A robot's forearm is a stainless 304 tube, 200 mm outside with a 6 mm wall, its ends bevelled 5 mm at 45 degrees. The same end piece joins it to the elbow and to the removable wrist. Heights count from the joint face toward the tube.

- Both neighbours have a 180 mm recess, at least 4 mm deep, and twelve M10 threads on a 228 mm circle, at 15, 45, 75 degrees and so on.
- 10 mm pins stand on the same circle: one at 180 degrees in the elbow, two at 180 and 30 in the wrist. The pin at 180 sets the angle. Angles count anticlockwise as one looks at the flange's joint face.
- At the wrist, 18 mm screw heads on a 130 mm circle rise to 8 mm.
- Rotating drive tubes pass through the middle.
- Load: about 4,000 N m bending and 1,250 N m torsion.
- The two joint faces must be parallel and in line.
- 200 a year.

Welding distorts the forearm, so the faces that must line up are finished afterwards. I turn the flange from 304 hollow bar, which welds to the tube, with stock on face and pilot. Face, pilot and holes are completed once both flanges are on.

A 187.6 mm spigot, 5 mm long, enters the tube and backs the weld's root. The 250 × 16 mm disc leaves room for the M10 heads: they clear the tube by 6 mm, enough for a 4 mm weld fillet. Bending loads the worst screw with 4 × 4,000 / (12 × 0.228) = 5.8 kN.

A 3 mm pilot centres the joint. The pin at 180 degrees enters a slot that is close only across its width, so it sets the angle without fighting the pilot. The other pin has a free 10.2 mm hole. The 160 mm bore clears the wrist's screw heads by 6 mm.

CAD program (FreeCAD, mm):

```python
"""Forearm flange."""

import math

import FreeCAD as App
import Part
from FreeCAD import Vector

CLEARANCE = {3: 3.4, 4: 4.5, 6: 6.6, 8: 9, 10: 11, 12: 13.5, 16: 17.5, 24: 26}
LEAD = 0.8
SLIP = 0.04
FOREARM_D = 200
FOREARM_WALL = 6
FOREARM_FLANGE_D, FOREARM_FLANGE_T, FOREARM_PILOT = 250, 16, 180
FOREARM_RING_PCD, FOREARM_RING_COUNT, FOREARM_RING_M = 228, 12, 10
FOREARM_PIN, FOREARM_PIN_TURNS, GUIDE_HOLE = 10, (180, 30), 10.2  # the first pin sets the joint's angle in a slot; the wrist's second pin goes through the guide hole
FOREARM_BORE = 160


def polar(r, degrees):
    """A point on the joint face, with angles as seen from below."""
    a = math.radians(degrees)
    return Vector(r * math.cos(a), -r * math.sin(a), 0)


def spots(pcd, count):
    return [polar(pcd / 2, 360 * (k + 0.5) / count) for k in range(count)]


def turned(profile):
    """A solid of revolution about Z, from (radius, height) corners."""
    points = [Vector(r, 0, z) for r, z in profile]
    face = Part.Face(Part.makePolygon(points + points[:1]))
    return face.revolve(Vector(0, 0, 0), Vector(0, 0, 1), 360)


def drilled(d, at, depth):
    return [Part.makeCylinder(d / 2, depth, p) for p in at]


def pin_slot(d, at, depth):
    """It takes a dowel across its width only."""
    r = (d + SLIP) / 2
    c = (d + 4) / 2 - r
    wire = Part.Wire([
        Part.LineSegment(Vector(-c, -r, 0), Vector(c, -r, 0)).toShape(),
        Part.Arc(Vector(c, -r, 0), Vector(c + r, 0, 0), Vector(c, r, 0)).toShape(),
        Part.LineSegment(Vector(c, r, 0), Vector(-c, r, 0)).toShape(),
        Part.Arc(Vector(-c, r, 0), Vector(-c - r, 0, 0), Vector(-c, -r, 0)).toShape(),
    ])
    return Part.Face(wire).extrude(Vector(0, 0, depth)).translated(at)


FOREARM_PINS = [polar(FOREARM_RING_PCD / 2, turn) for turn in FOREARM_PIN_TURNS]


def make_forearm_flange():
    pilot = (FOREARM_PILOT - SLIP) / 2
    rim = FOREARM_FLANGE_D / 2
    spigot = (FOREARM_D - 2 * FOREARM_WALL - 0.4) / 2
    bore = FOREARM_BORE / 2
    bottom, top = -3, FOREARM_FLANGE_T + 5

    # a chamfer on each free edge
    body = turned([
        (pilot - LEAD, bottom),
        (pilot, bottom + LEAD),
        (pilot, 0),
        (rim - LEAD, 0),
        (rim, LEAD),
        (rim, FOREARM_FLANGE_T - LEAD),
        (rim - LEAD, FOREARM_FLANGE_T),
        (spigot, FOREARM_FLANGE_T),
        (spigot, top - LEAD),
        (spigot - LEAD, top),
        (bore + LEAD, top),
        (bore, top - LEAD),
        (bore, bottom + LEAD),
        (bore + LEAD, bottom),
    ])

    cuts = drilled(CLEARANCE[FOREARM_RING_M], spots(FOREARM_RING_PCD, FOREARM_RING_COUNT), FOREARM_FLANGE_T + 1)
    cuts += drilled(GUIDE_HOLE, FOREARM_PINS[1:], FOREARM_FLANGE_T + 1)
    cuts.append(pin_slot(FOREARM_PIN, FOREARM_PINS[0], FOREARM_FLANGE_T + 0.5))
    return body.cut(cuts)


result = make_forearm_flange()
Part.show(result)
```
